This piece closes the gearbox in a toy robot's foot and holds one end of its gear pins. Sizes are in mm: forward from the wheel axle, and outward from the joint with the other half of the case.

- Axle: 3 across, passes through. At standstill it carries up to 35 N, shared with the other half.
- Three steel pins, 2 across and 14 long (ISO 2338), at 12, 24 and 36 forward, reach 7.0 outward. The gears on them end at 5.6, 2.9 and 0.2.
- The axle's gear and its hub reach 6.05. The largest gears are 18.7 across, and the motor's pinion turns at 48 forward.
- Other half: its walls meet the lid on the joint, along a line 11.5 above and below the axle, from 11.5 behind it to 60 forward. Spigots, 4.6 across and 1.4 long with 2.05 pilots, stand at 14.3 behind and 62.8 forward.
- Room: a wheel turns at 8.2 outward, and the sole lies 11.6 below the axle.
- Tooth force at standstill: 21 N.
- 200,000 a year.

With a wheel at 8.2 mm and a gear hub at 6.05 mm, floor and play share 2.15 mm. The floor starts at 6.2 mm and is 1.7 mm thick, which leaves 0.3 mm to the wheel.

Acetal lets the axle run straight in a 3.15 mm hole, without a bush. As a moulding, the lid sets the centres of all gears but the motor's pinion in one piece: three bosses, 4.3 mm across, hold the pins in 2.03 mm bores. Each boss ends 0.1 mm from its gear and so also keeps the gear in place along its pin. The shortest has only 1.3 mm of bore, partly in the floor.

The lid needs pins that are cut to length. Its bores and the other half's each end 7.03 mm from the joint, 14.06 mm in all, but a stock 14 mm pin may be up to 14.5 mm long and would hold the joint open by 0.44 mm. A bore deep enough for it would leave only 7.9 − 7.47 = 0.43 mm of floor. The pins' designer is therefore asked for pins cut to 13.7 to 13.9 mm, with chamfers of 0.2 mm at most. The shortest boss then still bears on 13.7 − 7.03 − 5.7 − 0.2 = 0.77 mm of its pin. The 21 N tooth force gives 21 / (0.77 × 2) = 14 MPa there, well below acetal's yield of some 65 MPa.

The side walls are 1.6 mm thick at the joint and clear the largest gears by at least 0.4 mm. An ear at each end, 2.8 mm thick, has a 4.7 mm socket for the spigot and a 2.8 mm screw hole. The lid is thus located and closed by the same two points.

The part in CadQuery (millimetres):

```python
"""Gear case lid."""

import math
import cadquery as cq

DRAFT = 1.2
PIN_DRAFT = 0.6
PIN_PLAY = 0.15
CLEAR_D = 2.8
SPIGOT_D = 4.6
SPIGOT_H = 1.5
MODULE = 0.5
PINION_TEETH = 12
WHEEL_TEETH = 36
STAGES = 4
GEAR_SPACING = MODULE * (PINION_TEETH + WHEEL_TEETH) / 2
GEAR_T = 2.2
PINION_T = 3.5
GEAR_STEP = 2.7
GEAR_PIN_D = 2
GEAR_PIN_L = 14  # the room for them: the pins must be cut to 13.7 to 13.9, as a stock 14 may be 14.5 long
GEAR_BOSS_D = 4.3
AXLE_D = 3
CASE_ROOM = 6.2
CASE_WALL = 1.7
CASE_R = 11.5
MOTOR_D = 20.1
MOTOR_Y = STAGES * GEAR_SPACING
MOTOR_SCREWS = [MOTOR_Y + side * 14.8 for side in (-1, 1)]
CASE_SCREWS = (-14.3, MOTOR_SCREWS[1])
LID_EAR_T = 2.8
FIRST_GEAR_X = 0.7 - CASE_ROOM


def tan(degrees):
    return math.tan(math.radians(degrees))


def case_outline(by):
    """The case's outline with each side moved outward."""
    side = CASE_R + by
    front = MOTOR_Y + MOTOR_D / 2 + 2 + by
    return (
        cq.Sketch()
        .polygon([(-side, -side), (front, -side), (front, side), (-side, side), (-side, -side)])
        .vertices("<X")
        .fillet(0.98 * side)
        .reset()
        .vertices(">X")
        .fillet(4 + by)
        .reset()
    )


def prism(low, high, grow=0):
    """A drafted extrusion of the case's outline from x = low to high, true to size at x = 0."""
    ends = [case_outline(grow - h * tan(DRAFT)).moved(cq.Location((0, 0, h))) for h in (low, high)]
    return cq.Workplane("YZ").placeSketch(*ends).loft(ruled=True)


def case_tray():
    """Walls, floor, and the bosses that hold the gears' pins and set their places."""
    tray = prism(0, CASE_ROOM + CASE_WALL).cut(prism(-1, CASE_ROOM, 0.1 - CASE_WALL))
    for stage in range(STAGES - 1):
        y, low = MOTOR_Y - (stage + 1) * GEAR_SPACING, FIRST_GEAR_X + stage * GEAR_STEP
        end = 0.1 + low + GEAR_T + PINION_T
        height = CASE_ROOM + 0.5 - end
        boss = cq.Solid.makeCone(
            GEAR_BOSS_D / 2,
            GEAR_BOSS_D / 2 + height * tan(PIN_DRAFT),
            height,
            cq.Vector(end, y, 0),
            cq.Vector(1, 0, 0),
        )
        pin = (
            cq.Workplane("YZ", origin=(end - 1, y, 0))
            .circle((GEAR_PIN_D + 0.03) / 2)
            .extrude(GEAR_PIN_L / 2 + 0.03 - (end - 1))
        )
        tray = tray.union(cq.Workplane(obj=boss)).cut(pin)
    return tray


def case_ear(y0, y1):
    return (
        cq.Workplane("YZ", origin=(0, (y0 + y1) / 2, 0))
        .rect(y1 - y0, 6.6)
        .extrude(LID_EAR_T)
        .edges("|X")
        .fillet(3)
    )


axle = cq.Workplane("YZ", origin=(5, 0, 0)).circle((AXLE_D + PIN_PLAY) / 2).extrude(7)

lid = (
    case_tray()
    .union(case_ear(CASE_SCREWS[0] - 3.2, 1 - CASE_R))
    .union(case_ear(MOTOR_Y + MOTOR_D / 2 + 1, CASE_SCREWS[1] + 3.2))
    .cut(axle)
)

# Socket for the spigot and clearance hole at each screw
lid = (
    lid.copyWorkplane(cq.Workplane("ZY"))
    .pushPoints([(0, y) for y in CASE_SCREWS])
    .cboreHole(CLEAR_D, SPIGOT_D + 0.1, SPIGOT_H, 3)
)

result = lid
```
